In a double-bellows pump, two rods make the arms at either end move as one. The arms' inner faces must be held 356 mm apart, 178 each side of the pump's mid-plane. An M8 screw comes through a 9 mm hole in each arm and reaches 13 mm past its inner face. Between 136 and 150 mm from the mid-plane, on both sides, the rod slides in dry plastic bushes with a 14.15 mm bore once fitted, 14.05 mm when hot, and between them it runs inside a 17 mm tube. It travels up to 17 mm each way, 80 strokes a minute. At each reversal one arm pushes the other through the pair with up to 4.6 kN. Some acid vapour gets in. Quantity: 1,200 a year.

Each rod takes half the push, 2.3 kN. At 13.9 mm diameter and 356 mm length it would buckle only at about 27 kN, taken as pinned at its ends, so the bushes set the diameter rather than strength. It leaves 0.25 mm of running clearance, and 0.15 mm when the bushes are hot.

The rod's length alone spaces the arms, so its ends are faced square and the arms seat directly on them. Around the 9 mm holes about 67 mm² of end face remains, which carries the push at 34 MPa. Each end is tapped M8 for 18 mm, more than the 13 mm the screw enters, so the screw clamps before it bottoms. A 0.5 mm chamfer leads the rod through the bushes.

The rod is of bright 304 stainless bar, which does not stand the vapour of hydrochloric or hydrofluoric acid, both of which the pump moves: it pits or roughens, and such a rod wears the bushes. In pumps on either acid the rods must be checked for pits and rough patches at every service, and pitted or rough ones replaced. The bar is turned and tapped at the ends, then centreless ground over its whole length, since a rough rod would soon wear a dry plastic bush.

The model, in FreeCAD:

```python
"""Link rod."""

import FreeCAD as App
import Part
from FreeCAD import Vector

TRAVEL = 17  # each way, until an arm meets its hub
PLATE_X = 130
HUB_H = 31
ARM_X = PLATE_X + HUB_H + TRAVEL
LINK_D = 13.9
LINK_THREAD_L = 18
LINK_HOLE_L = 23


def turned(*points):
    """A body of revolution about z, from (diameter, z) corners."""
    corners = [Vector(d / 2, 0, z) for d, z in points]
    profile = Part.Face(Part.makePolygon(corners + corners[:1]))
    return profile.revolve(Vector(0, 0, 0), Vector(0, 0, 1), 360)


half = [(LINK_D, ARM_X - 0.5), (LINK_D - 1, ARM_X), (8, ARM_X), (8, ARM_X - LINK_THREAD_L), (6.8, ARM_X - LINK_THREAD_L), (6.8, ARM_X - LINK_HOLE_L), (0, ARM_X - LINK_HOLE_L - 2)]

result = turned(*[(d, -z) for d, z in reversed(half)], *half)
Part.show(result)
```
